- Housing of an air gripper: cylinder below, two geared finger pivots above. 1,500 a year, air to 0.7 MPa.
- Datum: centre of the base, z up.
- 32 mm piston, stopping at z 40.5. Its 13.93 mm rack rises to z 80.35.
- Cap seat at z 6.6; 34 mm internal retaining ring at z 4.
- Pivots along y at x ±15, z 61.5: 22 mm gears, then covers 4.2 long and bearings 5 long, both 24 mm, ending at y ±16.4.
- Finger arms start at y ±17.5. Their cross-piece passes 23 mm from the pivot, from 2.7° inward of upright to 90° outward.
- Host: 34 H9 recess, 4 deep. M6 at (22.5, 15) and (−22.5, −15) in the base; at x ±21, z 29 on both broad faces; at y ±12, z 21 on +x.
- Two R 1/8 fittings on −x.
- Switch grooves at x ±11, both broad faces: 5 mouth, 6.5 inside, 5.5 deep.

The four switch grooves run straight up from the base, so the body starts as an extruded 6063-T6 bar, 58 × 45 mm. Milling and boring do the rest, and hard anodising gives the piston's seal and the rack a surface to run on.

The cylinder wall is 2.8 mm at the grooves and 2.45 mm beside the holes at x ±21, which run right through: 0.7 × 16 / 2.45 = 4.6 MPa. The 14 mm rack guide carries on from the cylinder and ends blind, with 2 mm of crown above the drilled end, so the top needs no seal.

Above z 47 the head is 32.9 mm thick, which leaves 1.05 mm to each arm. Its square corners would stand 26.1 mm from the pivot and be hit by the cross-piece. Bevels 10 × 4.2 mm bring them to 22.65 mm.

Each cross bore narrows from 24 to 22.5 mm at y ±7.2. The covers stand on this step and the gears still turn inside it. Beside the bearings 2 mm of metal remains, and 1.5 mm where the seat's lead-in opens, the thinnest part of the head's outer wall.

The part in FreeCAD (millimetres):

```python
"""Body."""

from math import radians, tan
import FreeCAD as App
import Part
from FreeCAD import Vector

EDGE = 0.3  # edge break and lead-in of seats
RAMP_ANGLE = 20  # ISO 3601-2 lead-in for a seal; each mouth is wider than its seal as fitted
RAMP_TAPER = 2 * tan(radians(RAMP_ANGLE))  # on the diameter, for each mm of length
DRILL_POINT = 140
SINK = 0.6  # a tapped hole's mouth is this much wider than its thread
M6 = (6, 1, 5.1)
PORT = (9.728, 0.907, 8.6)  # ISO 7-1 size 1/8 for R 1/8 fittings; parallel Rp for the taper Rc
BODY_W, BODY_T, BODY_H = 58, 45, 83.5
BLOCK_H = 47
HEAD_T = 32.9
BEVEL_W, BEVEL_H = 10, 4.2
PROFILE_R = 0.3
PIVOT_X, PIVOT_Z = 15, 61.5
SLOT_X, SLOT_MOUTH, SLOT_DEPTH = 11, 5, 5.5  # grooves for cylinder switches
SLOT_W, SLOT_H = 6.5, 4.3
FACE_HOLE_X, FACE_HOLE_Z, FACE_THREAD = 21, 29, 12
SIDE_HOLE_Y, SIDE_HOLE_Z, SIDE_THREAD, SIDE_DRILL = 12, 21, 10, 13
BASE_HOLE_X, BASE_HOLE_Y, BASE_THREAD, BASE_DRILL = 22.5, 15, 12, 15  # on one diagonal
PORT_Y, OPEN_PORT_Z, SHUT_PORT_Z = 10, 13, 38
PORTS = [(PORT_Y, OPEN_PORT_Z), (-PORT_Y, SHUT_PORT_Z)]
PORT_THREAD, PORT_DRILL, PORT_SINK = 8, 10.5, 1
ORIFICE_D, ORIFICE_DEPTH = 1.5, 18  # throttles the swing
BORE_D, BORE_TOP, BORE_RAMP = 32, 40.5, 2
RECESS_D, RECESS_DEPTH = 34, 4  # H9 location for the host
CAP_RING_GROOVE_D = 35.7
CAP_RING_GROOVE_W = 1.6
CAP_SEAT_TOP = 6.6
GUIDE_D, GUIDE_TOP = 14, 81  # reamed rack guide
GUIDE_DRILL_D, GUIDE_DRILL_TOP = 13.8, 81.5
GUIDE_MOUTH = 17  # lets closing air in through the notches of the piston's rubber bumper
BEARING_D = 24
BEARING_W = 5
BEARING_SINK = 0.05  # under the cheek, so that the shaft's retaining ring always finds its groove
BEARING_Y = HEAD_T / 2 - BEARING_SINK - BEARING_W
SEAT_D = BEARING_D - 0.015  # N7: only the outer ring is pressed, and it stops on the cover, which stands on the step
SEAT_RAMP = 1.3
GEAR_ROOM_D = 22.5
COVER_W = 4.2
COVER_Y = BEARING_Y - COVER_W


def cone_height(d, angle=DRILL_POINT):
    return d / 2 / tan(radians(angle / 2))


def polygon(points):
    return Part.Face(Part.makePolygon(points + points[:1]))


def turned(*corners):
    """A round shape about Z, through (diameter, z) corners of half its section."""
    section = polygon([Vector(d / 2, 0, z) for d, z in corners])
    return section.revolve(Vector(0, 0, 0), Vector(0, 0, 1), 360)


def band(inner_d, outer_d, z, width):
    """A ring or groove about Z."""
    return turned((inner_d, z), (outer_d, z), (outer_d, z + width), (inner_d, z + width))


def tapped_hole(thread, thread_depth, drill_depth, sink=SINK, angle=90):
    """The room of a countersunk, tapped hole that runs down from the origin."""
    major, _, core = thread
    return turned((0, 0), (major + sink, 0), (major, -cone_height(sink, angle)), (major, -thread_depth),
                  (core, -thread_depth), (core, -drill_depth), (0, -drill_depth - cone_height(core)))


def placed(shape, at, outward):
    """A copy of the shape with its origin at a mouth and its Z pointing outward."""
    mouth = App.Placement(Vector(*at), App.Rotation(Vector(0, 0, 1), Vector(*outward)))
    return shape.transformed(mouth.toMatrix())


def body_extrusion():
    """The extrusion, with its four switch grooves."""
    block = Part.makeBox(BODY_W, BODY_T, BODY_H, Vector(-BODY_W / 2, -BODY_T / 2, 0))
    slots = []
    for x in (-SLOT_X, SLOT_X):
        for s in (-1, 1):
            for width, depth, y in ((SLOT_MOUTH, SLOT_DEPTH, (BODY_T - SLOT_DEPTH) / 2),
                                    (SLOT_W, SLOT_H, (BODY_T - 2 * SLOT_DEPTH + SLOT_H) / 2)):
                slots.append(Part.makeBox(width, depth, BODY_H, Vector(x - width / 2, s * y - depth / 2, 0)))
    block = block.cut(slots).removeSplitter()
    return block.makeFillet(PROFILE_R, [e for e in block.Edges if e.BoundBox.ZLength > BODY_H / 2])


def cross_bore():
    """The room of one shaft: the gear between two stepped seats for cover and bearing."""
    cheek = HEAD_T / 2
    seat = [(GEAR_ROOM_D, COVER_Y), (SEAT_D, COVER_Y), (SEAT_D, cheek - SEAT_RAMP), (SEAT_D + SEAT_RAMP * RAMP_TAPER, cheek), (0, cheek)]
    return turned(*[(d, -z) for d, z in reversed(seat)], *seat)


shaft_room = cross_bore()
face_hole = tapped_hole(M6, FACE_THREAD, BODY_T / 2)
side_hole = tapped_hole(M6, SIDE_THREAD, SIDE_DRILL)
base_hole = tapped_hole(M6, BASE_THREAD, BASE_DRILL)
port = tapped_hole(PORT, PORT_THREAD, PORT_DRILL, PORT_SINK)
orifice = Part.makeCylinder(ORIFICE_D / 2, ORIFICE_DEPTH, Vector(0, 0, -ORIFICE_DEPTH))

body = body_extrusion()
# Cheeks of the head, over chamfered shoulders
for s in (-1, 1):
    cheek = polygon([Vector(-BODY_W / 2, s * y, z) for y, z in (
        (HEAD_T / 2, BLOCK_H), (BODY_T / 2 - EDGE, BLOCK_H), (BODY_T / 2, BLOCK_H - EDGE), (BODY_T / 2, BODY_H),
        (HEAD_T / 2, BODY_H))])
    body = body.cut(cheek.extrude(Vector(BODY_W, 0, 0)))
# Bevels that the fingers' cross-pieces swing over
for s in (-1, 1):
    bevel = polygon([Vector(s * x, -BODY_T / 2, z) for x, z in (
        (BODY_W / 2 - BEVEL_W, BODY_H), (BODY_W / 2, BODY_H - BEVEL_H), (BODY_W / 2, BODY_H))])
    body = body.cut(bevel.extrude(Vector(0, BODY_T, 0)))
body = body.removeSplitter()
# Cap seat, cylinder, rack guide and ring groove
body = body.cut(turned(
    (0, 0), (RECESS_D + 2 * EDGE, 0), (RECESS_D, EDGE), (RECESS_D, CAP_SEAT_TOP),
    (BORE_D + BORE_RAMP * RAMP_TAPER, CAP_SEAT_TOP), (BORE_D, CAP_SEAT_TOP + BORE_RAMP), (BORE_D, BORE_TOP),
    (GUIDE_MOUTH, BORE_TOP), (GUIDE_D, BORE_TOP + (GUIDE_MOUTH - GUIDE_D) / 2), (GUIDE_D, GUIDE_TOP),
    (GUIDE_DRILL_D, GUIDE_TOP), (GUIDE_DRILL_D, GUIDE_DRILL_TOP), (0, GUIDE_DRILL_TOP)))
body = body.cut(band(BORE_D, CAP_RING_GROOVE_D, RECESS_DEPTH, CAP_RING_GROOVE_W))
body = body.cut([placed(shaft_room, (s * PIVOT_X, 0, PIVOT_Z), (0, 1, 0)) for s in (-1, 1)])
# Mounting threads
body = body.cut([placed(face_hole, (x, s * BODY_T / 2, FACE_HOLE_Z), (0, s, 0))
                 for x in (-FACE_HOLE_X, FACE_HOLE_X) for s in (-1, 1)])
body = body.cut([placed(side_hole, (BODY_W / 2, s * SIDE_HOLE_Y, SIDE_HOLE_Z), (1, 0, 0)) for s in (-1, 1)])
body = body.cut([placed(base_hole, (s * BASE_HOLE_X, s * BASE_HOLE_Y, 0), (0, 0, -1)) for s in (-1, 1)])
# Air ports
for tool in (port, orifice):
    body = body.cut([placed(tool, (-BODY_W / 2, y, z), (-1, 0, 0)) for y, z in PORTS])

result = body.removeSplitter()
Part.show(result)
```
